- Top plate of a film carriage: holds the upper bearings of three film rollers and serves as the fixed face of a friction brake.
- Datum: braked roller's axis. X runs left, Y rearward, in mm.
- Other rollers: (−10, −72) and (−90, −78). Flange bearings sit underneath, with M6 screws 48 mm apart along X.
- Brake: a 12 mm shaft passes up through the plate. A lining, 125 mm outside and 80 inside, rubs on the top face with 6.8 N·m and up to 116 W.
- Support lug below: M8 threads at (107, −76) and (132, −93).
- Photocell on top: M4 screws at (−67, −94) and (−43, −94). A 4 mm cable comes up at (85, −92).
- A full film roll, 250 mm across, lifts out past the plate; its axis is (215, 27).
- Bearing load: up to 170 N sideways each. One per robot, 300 yearly.

Three bearings, a brake track and a sensor all need flat faces, so a laser-cut plate is the natural form. Steel serves as the friction face too, which saves a separate ring.

I choose 8 mm S235. That gives the bearing screws room for eight turns of M6, and makes a 2.1 kg heat sink: 116 W for a 90 s wrap warms it by about 10 K. Long series at full pull still need a test.

The outline reaches at least 5 mm beyond the lining all round, then cuts back on the left so that a full 250 mm roll, lifted straight, passes with about 6 mm to spare. Large corner radii, 30 mm, face the operator's hands.

The shaft's hole is 16 mm, so only the bearing guides the shaft. The lug's holes are 9 mm clearance, which lets the rollers be squared up before tightening. The plate is powder coated with the brake's ring masked: paint there would burn and smear.

The part in build123d (millimetres):

```python
"""Head plate, with its underside on z = 0. The braked roller's axis, the brief's datum, stands at BRAKE_AT = (-135, 300), not at the origin.
The brake lining runs on a bare ring of its top, so that the plate, and the steel upright that carries its support lug, take the brake's heat."""

import math
from build123d import *

sin = lambda degrees: math.sin(math.radians(degrees))
cos = lambda degrees: math.cos(math.radians(degrees))
SIDES = (1, -1)
CLEAR = {3: 3.4, 4: 4.5, 5: 5.5, 6: 6.6, 8: 9, 10: 11, 12: 13.5}  # clearance holes
CABLE_HOLE = 9
BAR = (30, 75, 225)
BAR_Y = 120
TRAY_T = 8
UPRIGHT = (60, 40, 6)
UPRIGHT_X = -40
UPRIGHT_Y = BAR_Y + BAR[1]
HEAD_BOLTS = [(-28, 224), (-3, 207)]
ENTRY_AT = (-145, 228)
BRAKE_AT = (-135, 300)
EXIT_AT = (-225, 222)
PHOTOCELL_AT = (-190, 206)
HEAD_CABLE = (-50, 208)
UNIT_BOLTS = 48


def holes(d, *points):
    with Locations(*points):
        Circle(d / 2, mode=Mode.SUBTRACT)


def round_corners(sketch, r, *points):
    fillet([sketch.vertices().sort_by_distance((*p, 0))[0] for p in points], r)


unit_holes = lambda x, y, turn: [(x + s * UNIT_BOLTS / 2 * cos(turn), y + s * UNIT_BOLTS / 2 * sin(turn)) for s in SIDES]
FILM_ROLLERS = (ENTRY_AT, EXIT_AT, BRAKE_AT)
UNIT_HOLES = [hole for xy in FILM_ROLLERS for hole in unit_holes(*xy, 0)]
PHOTOCELL_SCREWS = [(PHOTOCELL_AT[0] + s * 12, PHOTOCELL_AT[1]) for s in SIDES]
ROLLER_SIDE = [(BRAKE_AT[0] - 55, BRAKE_AT[1] + 68), (EXIT_AT[0] - 42, EXIT_AT[1] + 18), (EXIT_AT[0] - 42, UPRIGHT_Y)]

corners = [(UPRIGHT_X + UPRIGHT[0], UPRIGHT_Y), (-16, UPRIGHT_Y + 43), (BRAKE_AT[0] + 69, BRAKE_AT[1] - 30), (BRAKE_AT[0] + 69, BRAKE_AT[1] + 68), *ROLLER_SIDE]
with BuildPart() as p:
    with BuildSketch() as s:
        Polygon(*corners, align=None)
        round_corners(s, 30, *corners[1:5])
        round_corners(s, 14, corners[5])
        round_corners(s, 4, corners[0], corners[6])
        holes(CLEAR[8], *HEAD_BOLTS)
        holes(6, *UNIT_HOLES)
        holes(4, *PHOTOCELL_SCREWS)
        holes(16, BRAKE_AT)
        holes(CABLE_HOLE, HEAD_CABLE)
    extrude(amount=TRAY_T)

result = p.part
```
